- Supports a pivot rod in the welded frame of an indoor circuit breaker. A rocker on this rod lifts a contact rod. A partition supports the rocker's other side.
- Datum: the rod's axis. The rod is 15.95 mm thick and runs across the frame through six supports, which must all line up.
- Floor sheet 30 mm below the axis, shelf sheet 30 mm above it. Both are 4 mm mild steel.
- The support's middle plane lies 30 mm from the rocker's, as the partition's does on the other side. The rocker's hub reaches 20 mm from its own middle.
- The floor has an opening that starts 21 mm behind the axis.
- Load: the contact rod pushes down with 3,100 N at 80 mm behind the axis, and a link pushes down at 90 mm in front.
- 3,000 a year.

Both forces on the rocker point down, so they add at its pivot: 3,100 + 3,100 x 80/90 = 5,860 N. The lug and the partition stand equally far from the rocker, and each takes about 2.9 kN.

I cut the lug from the same 4 mm S235 as the floor and shelf, so it welds to both. In the 16 mm hole the rod presses with 2,930 / (16 x 4) = 46 MPa.

The plate is 60 mm high and fills the space between floor and shelf. It therefore also ties the two together, where a bracket on the floor alone would not. It is 32 mm wide, which leaves 8 mm of steel on each side of the finished hole and ends 5 mm short of the floor's opening.

Welding shifts thin sheet, and one straight rod has to pass six supports. The hole is therefore finished in line with the others after welding. A lug cut at the final 16 mm would have no metal left to finish. I cut the hole at 14 mm, which leaves 1 mm all round, so a lug that sits up to 1 mm off still bores clean. All six holes are bored to 16 mm in one line once the frame is welded. Two of the six supports are this lug. The other four are partitions, and I ask their designer to cut this hole at 14 mm too.

The part in build123d (millimetres):

```python
"""Rocker lug, as cut for welding into the frame. The rod's axis runs along z through x = 235, y = 86; x points to the rear and y up."""

import math
from build123d import *

def about(middle, size):
    return (middle - size / 2, middle + size / 2)


FRAME_T = 4
FRAME_Z = (52, 493)
SHELF_Z = 120
FLOOR_Z = FRAME_Z[0] + FRAME_T
ROCKER = Vector(235, 86)
PIVOT_D = 16
BORE_STOCK = 1  # left all round the hole, which is bored to 16 in line with the others, once the frame is welded
TOP = Plane.XY
ADD = Mode.ADD
CUT = Mode.SUBTRACT


def outline(*corners):
    """A closed sketch of straights; a corner (u, v, radius) is rounded."""
    points = [Vector(*tuple(c)[:2]) for c in corners]
    ends, arcs = [], []
    for k, (c, p) in enumerate(zip(corners, points)):
        radius = (*c, 0)[2]
        back, on = (points[k - 1] - p).normalized(), (points[(k + 1) % len(points)] - p).normalized()
        half = math.radians(back.get_angle(on)) / 2
        ends.append((p + back * (radius / math.tan(half)), p + on * (radius / math.tan(half))))
        if radius:
            arcs.append((ends[-1][0], p + (back + on).normalized() * (radius / math.sin(half) - radius), ends[-1][1]))
    with BuildSketch() as sketch:
        with BuildLine():
            for arc in arcs:
                ThreePointArc(*arc)
            for (_, a), (b, _) in zip(ends, ends[1:] + ends[:1]):
                if (b - a).length > 1e-6:
                    Line(a, b)
        make_face()
    return sketch.sketch


def oblong(u, v, radius=0):
    return outline((u[0], v[0], radius), (u[1], v[0], radius), (u[1], v[1], radius), (u[0], v[1], radius))


def pad(sketch, start, end, plane=TOP, mode=ADD, draft=0):
    """Extrudes a sketch between two values of the coordinate that is square to its plane."""
    way = sum(plane.z_dir)
    extrude(plane.offset(start * way) * sketch, amount=abs(end - start), dir=plane.z_dir * math.copysign(1, way * (end - start)), taper=draft, mode=mode)


def boss(d, start, end, at=((0, 0),), plane=TOP, mode=ADD, draft=0):
    with BuildSketch() as rounds:
        with Locations(*at):
            Circle(d / 2)
    pad(rounds.sketch, start, end, plane, mode, draft)


def drill(d, start, end, at=((0, 0),), plane=TOP):
    boss(d, start, end, at, plane, CUT)


def pierce(d, *points):
    drill(d, 0, FRAME_T, points)


with BuildPart() as lug:
    pad(oblong(about(ROCKER.X, 32), (FLOOR_Z, SHELF_Z - FRAME_T)), 0, FRAME_T)
    pierce(PIVOT_D - 2 * BORE_STOCK, ROCKER)

result = lug.part
```
